Needed: the toothed disc that drives a rubber track, 400 a year. The track has a 60 mm pitch. Its cords lie 9 mm outside its inner face, and its windows are 30 mm long and 22 mm wide, through a band 14 mm thick. The disc takes 11 windows a turn. With the machine as drawn, one tooth points 10.7° above straight ahead.

It sits on a keyed hub with a 48 mm spigot and a shoulder. Peak torque is 250 N m at up to 120 rpm, in both directions, and at worst a single tooth carries it all. Sand and small stones get between tooth and track.

Eleven pitches of 60 mm make a circle of 105 mm radius at the cords. They lie 9 mm out, so the band must rest on a rim of 96 mm radius.

Each tooth rises 13 mm, almost through the band. It is about 21 mm wide where it leaves the rim, 24.8 mm over the 3 mm fillets at its foot, and 12 mm at the tip. Bent round the rim, the 30 mm window closes to 30 × 96 / 105 = 27.4 mm at the band's inner face, so the foot leaves 1.3 mm free for grit at each end of the window, and there is more toward the tip. A root 4 mm wider would measure 28 mm over its fillets and fill the window. At 15 mm thick the tooth has 3.5 mm on each side. The peak pull is 250 / 0.105 = 2,380 N. On the tip of one tooth it gives 2,380 × 13 / (15 × 21² / 6) = 28 MPa. Strength is no issue, so I choose S355 over mild steel for its somewhat harder flanks.

Four windows leave an 18 mm rim and 38 mm spokes and save about 1 kg. The disc is laser-cut with a 48.3 mm bore and welded to its hub, which is bored to size afterwards.

The model, in CadQuery:

```python
"""Sprocket, lying flat: its axis is z, and on the machine x points ahead and y up."""

import math
import cadquery as cq

TRACK_PITCH = 60
TRACK_LINKS = 39
TREAD_H, BAND_T, CORD = 10, 14, 9  # the cords lie 9 from the inner face
FIRST_LUG = 30  # ahead of the idler
ROLLER_R = 70
ROLLER_X = (-150, 86, 322)
ROLLER_Z = TREAD_H + BAND_T + ROLLER_R
IDLER_X, IDLER_R = -372, 105
IDLER_Z = TREAD_H + BAND_T + IDLER_R
SPROCKET_X, SPROCKET_Z, SPROCKET_R, SPROCKET_TEETH = 443, 195, 96, 11
TOOTH_H, TOOTH_ROOT, TOOTH_TIP = 13, 20, 12  # the root and its fillets leave room for grit in the window, which closes to 27.4 round the rim
WHEEL_T, RIM_R, SPOKE_W = 15, 78, 38
SPROCKET_SPOKE = 55
SPROCKET_SPIGOT = 48


def polar(r, angle):
    return r * math.cos(math.radians(angle)), r * math.sin(math.radians(angle))


def spoke_windows(rim, angle, hub):
    windows = cq.Workplane("XY").circle(rim).circle(hub).extrude(WHEEL_T, both=True)
    windows = windows.cut(cq.Workplane("XY").box(3 * rim, SPOKE_W, 3 * WHEEL_T))
    windows = windows.cut(cq.Workplane("XY").box(SPOKE_W, 3 * rim, 3 * WHEEL_T))
    return windows.edges("|Z").fillet(4).rotate((0, 0, 0), (0, 0, 1), angle)


def belt_line(wheels):
    """Straights and arcs round wheels (x, y, radius) that are given anticlockwise, from the first wheel on."""
    pairs = list(zip(wheels, wheels[1:] + wheels[:1]))
    normals = [math.degrees(math.atan2(b[1] - a[1], b[0] - a[0]) - math.acos((a[2] - b[2]) / math.dist(a[:2], b[:2]))) for a, b in pairs]
    rim = lambda w, angle: cq.Vector(w[:2]) + cq.Vector(polar(w[2], angle))
    edges = []
    for (a, b), n, m in zip(pairs, normals, normals[1:] + normals[:1]):
        edges += [cq.Edge.makeLine(rim(a, n), rim(b, n)), cq.Edge.makeThreePointArc(rim(b, n), rim(b, n + (m - n) % 360 / 2), rim(b, m))]
    return cq.Wire.assembleEdges(edges)


def track_line(depth):
    return belt_line([(IDLER_X, IDLER_Z, IDLER_R + depth), (ROLLER_X[-1], ROLLER_Z, ROLLER_R + depth), (SPROCKET_X, SPROCKET_Z, SPROCKET_R + depth)])


def track_links(offset):
    """A point on the cords for each link."""
    cords = track_line(CORD)
    steps = [((FIRST_LUG + offset) / cords.Length() + k / TRACK_LINKS) % 1 for k in range(TRACK_LINKS)]
    return [cords.positionAt(u) for u in steps]


centre = cq.Vector(SPROCKET_X, SPROCKET_Z)
window = min((p - centre for p in track_links(TRACK_PITCH / 2)), key=lambda v: (v - cq.Vector(SPROCKET_R, 0)).Length)

tooth = (
    cq.Workplane("XY")
    .polyline([(SPROCKET_R - 2, -TOOTH_ROOT / 2 - 1), (SPROCKET_R + TOOTH_H, -TOOTH_TIP / 2), (SPROCKET_R + TOOTH_H, TOOTH_TIP / 2), (SPROCKET_R - 2, TOOTH_ROOT / 2 + 1)])
    .close()
    .extrude(WHEEL_T / 2, both=True)
)
sprocket = cq.Workplane("XY").circle(SPROCKET_R).extrude(WHEEL_T / 2, both=True)
for k in range(SPROCKET_TEETH):
    sprocket = sprocket.union(tooth.rotate((0, 0, 0), (0, 0, 1), k * 360 / SPROCKET_TEETH))
sprocket = sprocket.edges("|Z").fillet(3)

# a tooth points at the window
sprocket = sprocket.rotate((0, 0, 0), (0, 0, 1), math.degrees(math.atan2(window.y, window.x)))
sprocket = sprocket.cut(spoke_windows(RIM_R, SPROCKET_SPOKE, SPROCKET_SPIGOT / 2 + 12))
sprocket = sprocket.cut(cq.Workplane("XY").circle(SPROCKET_SPIGOT / 2 + 0.15).extrude(WHEEL_T, both=True))

result = sprocket
```
